- Seals the moving vane of a small rotary oil actuator at its tip and on both faces.
- Datum: the shaft's axis and the middle of the vane's width.
- Chamber: 24 mm radius, 16 mm wide, aluminium. The vane stands 0.12 clear of it everywhere.
- Groove round the vane: 2.8 mm wide. Its floor is at 21.4 mm radius at the tip and 5.4 mm either side of the middle on the faces. Toward the shaft it runs out in a 5 mm arc centred 14.6 mm from the axis and 10.4 from the middle.
- O-rings on the shaft, one at each face, reach out to about 9.8 mm radius.
- 70 bar from either side, and up to 100 while the locked actuator brakes the arm against its relief valves; mineral oil, 140° of travel at up to 150°/s.
- Five a year, plus spares.

One U-shaped band goes round the tip and down both faces, so there is no joint at the vane's corners. Lying in the plane of the groove, it can be cut flat from 2 mm nitrile sheet on the laser, with no mould for five a year. The sheet must be of 90 Shore A: at these pressures the usual 70 Shore would be pressed into the 0.12 gap beside the vane and nibbled away.

The groove is 0.8 wider than the sheet. Oil can get in beside the band and press it against the far side, whichever way the pressure acts.

The band is 3 mm high at tip and faces, and stands 0.4 past the chamber's walls: 24.4 radius and 16.8 wide as cut. In place it is squeezed by 13%, enough to seal without gripping. Toward the legs' thin ends the same 0.4 weighs more: 46% at the very end, where they are 0.86 high.

The legs thin out along the groove's arc and end at 10.5 radius, about 0.7 from the O-rings. A little oil leaks through those corners, so a locked actuator creeps slowly.

The model, in FreeCAD:

```python
"""Pitch vane seal, lying flat as it is cut.

x is the radius from the shaft's axis, y runs along the shaft from the middle of the vane's width.
The sheet lies from z = 0 to 2, so the shaft's axis is at z = 1.
"""

import math
import FreeCAD as App
import Part
from FreeCAD import Vector

PITCH_VANE = dict(radius=24, width=16)
BAND, BAND_T, BAND_SQUEEZE, BAND_END = 3, 2, 0.4, 10.5    # the vane's seal, a U of sheet rubber round its tip and both faces
BAND_CUTTER = 10
BAND_START = 14.6


def band_path(vane):
    """The corners of the way that the disc cutter takes round a vane, as (radius, distance along the shaft)."""
    x, z = (side - BAND + BAND_SQUEEZE + BAND_CUTTER / 2 for side in (vane["radius"], vane["width"] / 2))
    return [(BAND_START, z), (x, z), (x, -z), (BAND_START, -z)]


def band_profile(vane):
    x, y = band_path(vane)[1]
    r = BAND_CUTTER / 2
    tip = vane["radius"] + BAND_SQUEEZE
    side = vane["width"] / 2 + BAND_SQUEEZE

    # the cutter's round at the end of each leg
    angle = math.asin((BAND_START - BAND_END) / r)
    end, middle, start = (Vector(BAND_START - r * math.sin(a), y - r * math.cos(a), 0) for a in (angle, angle / 2, 0))

    def across(p):
        return Vector(p.x, -p.y, p.z)

    outside = Part.makePolygon([
        end,
        Vector(BAND_END, side, 0),
        Vector(tip, side, 0),
        Vector(tip, -side, 0),
        Vector(BAND_END, -side, 0),
        across(end),
    ])
    inside = Part.makePolygon([
        across(start),
        Vector(x - r, r - y, 0),
        Vector(x - r, y - r, 0),
        start,
    ])
    lower_round = Part.Arc(across(end), across(middle), across(start)).toShape()
    upper_round = Part.Arc(start, middle, end).toShape()
    return Part.Face(Part.Wire(outside.Edges + [lower_round] + inside.Edges + [upper_round]))


vane = PITCH_VANE

seal = band_profile(vane).extrude(Vector(0, 0, BAND_T))

result = seal
Part.show(result)
```
